Two side plates stiffen a vacuum gripper for sheet metal. They stand on opposite faces of its central block and hold the ends of two cross bars, under which the cup carrier is screwed. Positions are from the middle of the block's face; heights are above the carrier's plane.

- Block face: 80 mm wide, 100 high. Threads: two M8 at ±16, 84 high; six M5 on a 34 mm circle, its middle 38 high and two of them level with it.
- Cross bars, 25 wide and 20 high, lie on the carrier at ±175. Each end has an M6 thread, 10 high.
- Nothing may stand below the carrier's plane.
- A round flange, 112 mm in diameter, lies on top of the block, 100 high. It overhangs these faces by up to 21 mm, and the plates must stay under it.
- Load: a 10 kg blank whose centre lies 190 mm out from the block's axis, square to these plates. It can put about 160 N on one bar end.
- The gripper's mass counts against the robot's payload.
- Hands touch it often.
- 600 pieces a year.

A bar end 175 mm out must not give under 160 N, and every gram is lost to payload. Depth is the cheap way to stiffness, so I make a tall, thin plate: 6 mm aluminium, 96 mm high at the block and 390 long, tapering to 18 mm at the tips.

The middle of each wing does little work. A triangular opening on each side leaves a sloping chord of about 15 mm and a lower one of 13. That takes some 0.14 kg out of 0.41. At the block, 160 N × 135 mm over about 80 mm of depth puts 270 N in a chord, under 4 MPa.

The openings end before the M6 holes, so the tips stay solid round the cross bars' screws. All corners have 3 mm radii.

The laser cuts outline, openings and holes together, and the same plate fits both sides. The edges are broken on the mill for the hands, and the plate is anodised.

CAD program (CadQuery, mm):

```python
"""Truss. It is drawn upside down: y runs down to the carrier, whose plane is at y = 138, so a height above the carrier is 138 - y. The 0.3 mm edge break is left out."""

import math
import cadquery as cq

CLEARANCE = {3: 3.4, 4: 4.5, 5: 5.5, 6: 6.6, 8: 9, 10: 11, 12: 13.5, 16: 17.5}

ADAPTER_STEPS = ((92, 10), (106, 22), (100, 25), (112, 38))
BLOCK_SIZE, BLOCK_Z = (70, 80), (ADAPTER_STEPS[-1][1], 138)
GRIPPER_T = 6
TRUSS_HALF = 195
TRUSS_TIP = 18
TRUSS_CHORD = 13
TIE_Y, TIE_SECTION = 175, (25, 20)
TRUSS_SCREWS = [(-16, 54), (16, 54)]
TIE_SCREWS = [(way * TIE_Y, BLOCK_Z[1] - TIE_SECTION[1] / 2) for way in (-1, 1)]

top, foot, post = BLOCK_Z[0] + 4, BLOCK_Z[1], BLOCK_SIZE[1] / 2
slope = (foot - TRUSS_TIP - top) / (TRUSS_HALF - post)
upper, lower = top + TRUSS_CHORD * math.hypot(1, slope) + 2, foot - TRUSS_CHORD

window = (
    cq.Workplane("XY")
    .polyline([(post, upper), (post + (lower - upper) / slope, lower), (post, lower)])
    .close()
    .extrude(GRIPPER_T)
)

result = (
    cq.Workplane("XY")
    .polyline([
        (-post, top),
        (post, top),
        (TRUSS_HALF, foot - TRUSS_TIP),
        (TRUSS_HALF, foot),
        (-TRUSS_HALF, foot),
        (-TRUSS_HALF, foot - TRUSS_TIP),
    ])
    .close()
    .extrude(GRIPPER_T)
    .cut(window)
    .cut(window.mirror("YZ"))
    .edges("|Z")
    .fillet(3)
    .pushPoints(TRUSS_SCREWS)
    .circle(CLEARANCE[8] / 2)
    .cutBlind(GRIPPER_T)
    .pushPoints(TIE_SCREWS)
    .circle(CLEARANCE[6] / 2)
    .cutBlind(GRIPPER_T)
)

truss_ring = (
    cq.Workplane("XY", origin=(0, 100, 0))
    .polarArray(34 / 2, 0, 360, 6)
    .circle(CLEARANCE[5] / 2)
    .extrude(GRIPPER_T)
)

result = result.cut(truss_ring)
```
